The rotor of this small motor is a copper cup without iron. One piece must join cup, commutator and shaft, and insulate them from each other. Positions run rearward from the face on which the winding's taps are soldered.
- Shaft: 7 mm across, knurled from -3.7 to 2.8 mm.
- Thirteen copper segments of 0.8 mm strip. Each has a leg in the tap face, out to 12.2 mm from the axis, and a bar along the shaft to 9.8 mm, with its tip folded in to 4.15 mm from the axis.
- Finished brush track: 14 mm across; brushes run from 2.1 to 9.1 mm.
- Cup: 26.8 mm inside, its end near the tap face. Its taps must land on the segments, 10.4 mm from the axis.
- Fixed magnet: ends at -5.2 mm. Rear bearing: starts at 12.3 mm.
- 1.6 N m peak, 8,000 rpm, 150 °C, soldering close by.
- 10,000 a year.

Heat decides the material: 150 °C in service and soldering on its face call for glass-filled PPS. It is moulded round shaft and segments in one shot, which fixes all thirteen bars without loose parts.

The cup bonds to a 26.76 mm rim, about 3.9 mm long. At the peak that bond carries 1,600 / 13.4 = 120 N over 328 mm², or 0.4 MPa. The plastic fills the shaft's knurl, which takes the same torque: 1,600 / 3.5 = 457 N over 143 mm², or 3.2 MPa. Between hub and rim the disc thins to a 2.6 mm web, which keeps sections even and inertia low.

A collar 1.6 mm high covers the roots of the bars. The core, 13.3 mm across and slightly tapered, fills the space beneath them and grips their folded tips, with 0.65 mm of plastic left to the shaft. It ends at 11.8 mm, 0.5 mm before the bearing. Thirteen pegs of 1.6 mm stand between the taps and clock the cup. Rim and track are turned after moulding, with the shaft on its journals, so both run true.

CAD program (FreeCAD, mm):

```python
"""Rotor disc. Carries the cup on its rim, which is turned true together with the track. Its collar and core bury the segments' roots and claws."""

import math
import FreeCAD as App
import Part
from FreeCAD import Vector

ROOT_FILLET = 0.4
BEARING_WIDTH = 5
BEARING_PROUD = 1
FRONT_SEAT_END = BEARING_WIDTH - BEARING_PROUD
REAR_BEARING_START = 65.5  # pressed up to the shaft's shoulder
SHAFT_MIDDLE_D = 7  # from one bearing to the other; its knurl is not drawn
SEGMENTS = 13
SEGMENT_PITCH = 360 / SEGMENTS
CUP_BORE = 26.8
RISER_FACE = 53.2  # the tap face, from the motor's mounting face, where the shaft's positions start
TAP_R = 10.4
DISC_D, DISC_THICK, DISC_WEB, DISC_RIM, DISC_EDGE = CUP_BORE - 0.04, 4.5, 2.6, 1.8, 0.6
DISC_HUB_D, DISC_COLLAR_D, DISC_COLLAR = 11, 17.4, 1.6
CORE_D, CORE_TIP_D, CORE_END = 13.3, 11.4, 11.8
STOP_D, STOP_R = 1.6, 11.6  # pegs between the taps, which clock the cup
TRACK_D, BAR_WIDTH, BAR_END = 14, 2.7, 9.8
STRIP, STRIP_BEND = 0.8, 0.8  # the segments' thickness, and the inner radius of their bend
BAR_R = TRACK_D / 2 + 0.05 - STRIP  # the bar's inner face; the track is cut from its outer one
CLAW_WIDTH, CLAW_BEND, CLAW_LENGTH = 1.4, 0.65, 2  # the bar's tip is folded back into the core
RISER_FLARE, RISER_END, RISER_WIDTH = 8.2, 12.2, 3.6
POTTING_THICK = 0.8


def lean(height, angle):
    """What a drafted wall moves over its height."""
    return height * math.tan(math.radians(angle))


def half_section(*corners):
    """The section of a round piece, from its corners as (diameter, z)."""
    points = [Vector(d / 2, 0, z) for d, z in corners]
    return Part.Face(Part.makePolygon(points + points[:1]))


def rims(piece, *corners):
    """The circular edges at these corners (diameter, z)."""
    circles = [e for e in piece.Edges if isinstance(e.Curve, Part.Circle)]
    return [e for e in circles
            if any(abs(e.Curve.Radius - d / 2) < 1e-3 and (e.Curve.Center - Vector(0, 0, z)).Length < 1e-3 for d, z in corners)]


def lines(y, *corners):
    """Straight edges through these corners (x, z)."""
    return Part.makePolygon([Vector(x, y, z) for x, z in corners]).Edges


def arc(y, *points):
    """An arc through three points (x, z)."""
    return Part.Arc(*[Vector(x, y, z) for x, z in points]).toShape()


def make_commutator_segment():
    """An L of copper: the bar lies along the shaft, the riser on the disc. The disc's collar holds the bar's root, and a claw its tip."""
    outside, fold = BAR_R + STRIP, BAR_R - CLAW_BEND

    bend_x, bend_z = outside + STRIP_BEND, STRIP_BEND
    outer, inner = STRIP_BEND + STRIP, STRIP_BEND
    diagonal = math.sqrt(0.5)
    y = -RISER_WIDTH
    side = Part.Wire(
        [arc(y, (BAR_R, bend_z), (bend_x - outer * diagonal, bend_z - outer * diagonal), (bend_x, -STRIP))]
        + lines(y, (bend_x, -STRIP), (RISER_END, -STRIP), (RISER_END, 0), (bend_x, 0))
        + [arc(y, (bend_x, 0), (bend_x - inner * diagonal, bend_z - inner * diagonal), (outside, bend_z))]
        + lines(y, (outside, bend_z), (outside, BAR_END), (BAR_R, BAR_END), (BAR_R, bend_z)))
    segment = Part.Face(side).extrude(Vector(0, 2 * RISER_WIDTH, 0))

    half = [(0, BAR_WIDTH / 2), (RISER_FLARE, BAR_WIDTH / 2), (TAP_R, RISER_WIDTH / 2), (RISER_END, RISER_WIDTH / 2)]
    outline = [Vector(px, py, -BAR_END) for px, py in half] + [Vector(px, -py, -BAR_END) for px, py in reversed(half)]
    plan = Part.Face(Part.makePolygon(outline + outline[:1]))
    segment = segment.common(plan.extrude(Vector(0, 0, 2 * BAR_END)))

    y = -CLAW_WIDTH / 2
    back = CLAW_BEND + STRIP
    claw = Part.Wire(
        [arc(y, (fold + back, BAR_END), (fold, BAR_END + back), (fold - back, BAR_END))]
        + lines(y, (fold - back, BAR_END), (fold - back, BAR_END - CLAW_LENGTH),
                (fold - CLAW_BEND, BAR_END - CLAW_LENGTH), (fold - CLAW_BEND, BAR_END))
        + [arc(y, (fold - CLAW_BEND, BAR_END), (fold, BAR_END + CLAW_BEND), (fold + CLAW_BEND, BAR_END))]
        + lines(y, (fold + CLAW_BEND, BAR_END), (fold + back, BAR_END)))
    return segment.fuse(Part.Face(claw).extrude(Vector(0, CLAW_WIDTH, 0))).removeSplitter()


def disc_inserts():
    """What stands in the mould of the rotor disc: the shaft, and the 13 segments as stamped."""
    shaft = Part.makeCylinder(SHAFT_MIDDLE_D / 2, REAR_BEARING_START - FRONT_SEAT_END, Vector(0, 0, FRONT_SEAT_END - RISER_FACE))
    segment = make_commutator_segment()
    return [shaft] + [segment.rotated(Vector(0, 0, 0), Vector(0, 0, 1), k * SEGMENT_PITCH) for k in range(SEGMENTS)]


stock = 0

skirt, step = DISC_THICK - DISC_WEB, BAR_END + CLAW_BEND + ROOT_FILLET
rim, rim_inside = DISC_D + 2 * stock, DISC_D - 2 * DISC_RIM
inserts = disc_inserts()
disc = half_section(
    (0, -DISC_THICK), (DISC_HUB_D, -DISC_THICK), (DISC_HUB_D + skirt, -DISC_WEB), (rim_inside - skirt, -DISC_WEB),
    (rim_inside, -DISC_THICK), (rim + stock, -DISC_THICK), (rim, -DISC_EDGE - stock),
    (DISC_D - 2 * DISC_EDGE, 0), (DISC_COLLAR_D, 0), (DISC_COLLAR_D - DISC_COLLAR, DISC_COLLAR), (CORE_D, DISC_COLLAR),
    (CORE_D - 2 * lean(step - DISC_COLLAR, 0.6), step), (CORE_TIP_D, step), (CORE_TIP_D, CORE_END), (0, CORE_END),
).revolve(Vector(0, 0, 0), Vector(0, 0, 1), 360)
disc = disc.makeFillet(2 * ROOT_FILLET, rims(disc, (DISC_HUB_D + skirt, -DISC_WEB), (rim_inside - skirt, -DISC_WEB)))
stop = Part.makeCylinder(STOP_D / 2, POTTING_THICK, Vector(STOP_R, 0, 0))
stops = [stop.rotated(Vector(0, 0, 0), Vector(0, 0, 1), (k + 0.5) * SEGMENT_PITCH) for k in range(SEGMENTS)]
disc = disc.fuse(stops).removeSplitter()
disc = disc.cut(inserts).removeSplitter()

result = disc
Part.show(result)
```
